Two tie rods keep a robot's tool level, and at the elbow this part links them while it turns freely about the elbow axis. From that axis, one 14 mm rod pin stands 170 mm straight above and the other 180 mm behind and 82 mm above; both grip 12 mm. A bearing cup with a 108 mm spigot, 8 mm long, and a 128 mm flange is held by twelve M4 on 118 mm, and the 100 mm bearing ring inside it needs a shoulder 9 mm below the flanged face. A finger on the forearm, 36 mm wide at radius 66 to 82, must strike 16 × 10 mm buffers with M5 × 8 studs, centred at radius 72, when its middle is 4 degrees below rearward level and 21 degrees forward of straight down. A blow is 10 kN and puts 6.5 kN on the rear pin; yearly need, 300.

Everything lies in one plane, and the pins grip 12 mm, so a 12 mm plate of 6061-T6 does the job. The laser cuts the outline. The mill then bores the cup's seat and both pin holes in one set-up, because their distances keep the tool level.

The cup's seat is 108 mm wide and 9 deep. Below it a 3 mm lip with a 95 mm bore is left as the bearing ring's shoulder.

Round the axis the plate ends at radius 64, so the finger passes outside it. Only two teeth reach into the finger's path, one behind each buffer. An M5 thread in the plate's edge leaves 3.5 mm of metal on each side.

The eyes have radii of 20 and 17 mm and are joined by hollow curves. At 6.5 kN the rear hole sees 6,500 / (14 × 12) = 39 MPa of bearing pressure on average.

The part in CadQuery (millimetres):

```python
"""Elbow plate."""

import math
import cadquery as cq

FRONT_LINK = 170  # front rod's pins, straight above elbow and wrist pivot
REAR_LINK = (180, 82)  # rear rod's pins, behind and above shoulder and elbow
PLATE_T = 12
PITCH = {2.5: 0.45, 3: 0.5, 4: 0.7, 5: 0.8, 6: 1, 8: 1.25, 10: 1.5, 14: 2}
TAP_DRILL = {3: 2.5, 4: 3.3, 5: 4.2, 6: 5, 8: 6.8, 10: 8.5}
LEAD = 0.5  # lead-in chamfer of seats and spigots
FOREARM_RANGE = (-60, 45)
OVERRUN = 1
BUFFER_D, BUFFER_HIGH, BUFFER_STUD, BUFFER_REACH = 16, 10, 5, 8
ELBOW_BUFFER_R = 72
FINGER_TURN = 115
FINGER_WIDE = 36
PLATE_HUB, PLATE_EYES, PLATE_SWEEPS = 64, (20, 17), (57, 200, 75)
CUP_BODY = 108
CUP_LIP = 95
CUP_IN = 9
BOLT_SIZE, BOLT_PCD, BOLT_COUNT, BOLT_START, BOLT_DEPTH = 4, 118, 12, 5, 9
EYE_BORE = 14


def polar(radius, degrees):
    return radius * math.cos(math.radians(degrees)), radius * math.sin(math.radians(degrees))


def swung(degrees, body):
    """A body that is drawn along the x axis, turned to this angle."""
    return body.rotate((0, 0, 0), (0, 0, 1), degrees)


def tap_sizes(size, depth):
    """Blind threads, drilled two pitches deeper."""
    return [(size, depth), (TAP_DRILL[size], depth + 2 * PITCH[size])]


PLATE_STOPS = [(FINGER_TURN + 180 - limit + way * OVERRUN, way) for limit, way in zip(FOREARM_RANGE, (1, -1))]
FINGER_REACH = FINGER_WIDE / 2 + BUFFER_HIGH


def eyes_and_sweeps():
    """Three eyes, joined by hollow sweeps that touch them."""
    eyes = [
        (cq.Vector(0, 0), PLATE_HUB),
        (cq.Vector(0, FRONT_LINK), PLATE_EYES[0]),
        (cq.Vector(*REAR_LINK), PLATE_EYES[1]),
    ]
    sweeps = []
    for (a, ra), (b, rb), r in zip(eyes, eyes[1:] + eyes[:1], PLATE_SWEEPS):
        d = (b - a).Length
        turn = math.degrees(math.acos(((ra + r) ** 2 + d * d - (rb + r) ** 2) / (2 * (ra + r) * d)))
        heading = math.degrees(math.atan2(b.y - a.y, b.x - a.x))
        centre = a + cq.Vector(*polar(ra + r, heading + turn))
        start = a + (centre - a).normalized() * ra
        end = b + (centre - b).normalized() * rb
        halfway = centre + ((start + end) * 0.5 - centre).normalized() * r
        sweeps.append((start, halfway, end))
    middle = (eyes[0][0] + eyes[1][0] + eyes[2][0]) * (1 / 3)

    profile = cq.Workplane("XY").moveTo(sweeps[0][0].x, sweeps[0][0].y)
    for (_, halfway, end), (after, _, _), (centre, radius) in zip(sweeps, sweeps[1:] + sweeps[:1], eyes[1:] + eyes[:1]):
        profile = profile.threePointArc(halfway.toTuple()[:2], end.toTuple()[:2])
        tip = centre + (centre - middle).normalized() * radius
        profile = profile.threePointArc(tip.toTuple()[:2], after.toTuple()[:2])
    return profile.close().extrude(PLATE_T)


def tooth(way):
    """A tooth for a buffer, with its outer corners rounded."""
    far = ELBOW_BUFFER_R + BUFFER_D / 2
    face = way * FINGER_REACH
    corners = [(40, face), (far, face), (far - 4, face + way * 18), (30, face + way * 28)]
    body = cq.Workplane("XY").polyline(corners).close().extrude(PLATE_T)
    for (u, v), radius in zip(corners[1:3], (1, 5)):
        body = body.edges("|Z").edges(cq.selectors.NearestToPointSelector((u, v, PLATE_T / 2))).fillet(radius)
    return body


PLATE_PINS = [(0, FRONT_LINK), REAR_LINK]


def make_elbow_plate():
    plate = eyes_and_sweeps()
    for turn, way in PLATE_STOPS:
        plate = plate.union(swung(turn, tooth(way)))

    near, far = ELBOW_BUFFER_R - BUFFER_D / 2 - 3, ELBOW_BUFFER_R + BUFFER_D / 2
    gap = (
        cq.Workplane("XY")
        .center((near + far + 10) / 2, 0)
        .rect(far + 10 - near, 2 * FINGER_REACH)
        .extrude(PLATE_T)
    )
    plate = plate.cut(swung(PLATE_STOPS[0][0], gap))
    plate = plate.union(cq.Workplane("XY").circle(PLATE_HUB).extrude(PLATE_T))

    # fitted bores with their lead-ins
    face = cq.Workplane("XY", origin=(0, 0, PLATE_T))
    plate = plate.cut(face.circle(CUP_BODY / 2).extrude(-CUP_IN))
    plate = plate.cut(face.pushPoints(PLATE_PINS).circle(EYE_BORE / 2).extrude(-PLATE_T))
    plate = plate.faces(">Z").edges("%CIRCLE").filter(lambda e: e.IsClosed()).chamfer(LEAD)
    plate = plate.cut(face.circle(CUP_LIP / 2).extrude(-PLATE_T))

    for diameter, depth in tap_sizes(BOLT_SIZE, BOLT_DEPTH):
        plate = plate.cut(
            face.polarArray(BOLT_PCD / 2, BOLT_START, 360, BOLT_COUNT)
            .circle(diameter / 2)
            .extrude(-depth)
        )

    for turn, way in PLATE_STOPS:
        for diameter, depth in tap_sizes(BUFFER_STUD, BUFFER_REACH + 2):
            hole = (
                cq.Workplane("XZ", origin=(ELBOW_BUFFER_R, way * FINGER_REACH, PLATE_T / 2))
                .circle(diameter / 2)
                .extrude(-way * depth)
            )
            plate = plate.cut(swung(turn, hole))
    return plate


result = make_elbow_plate()
```
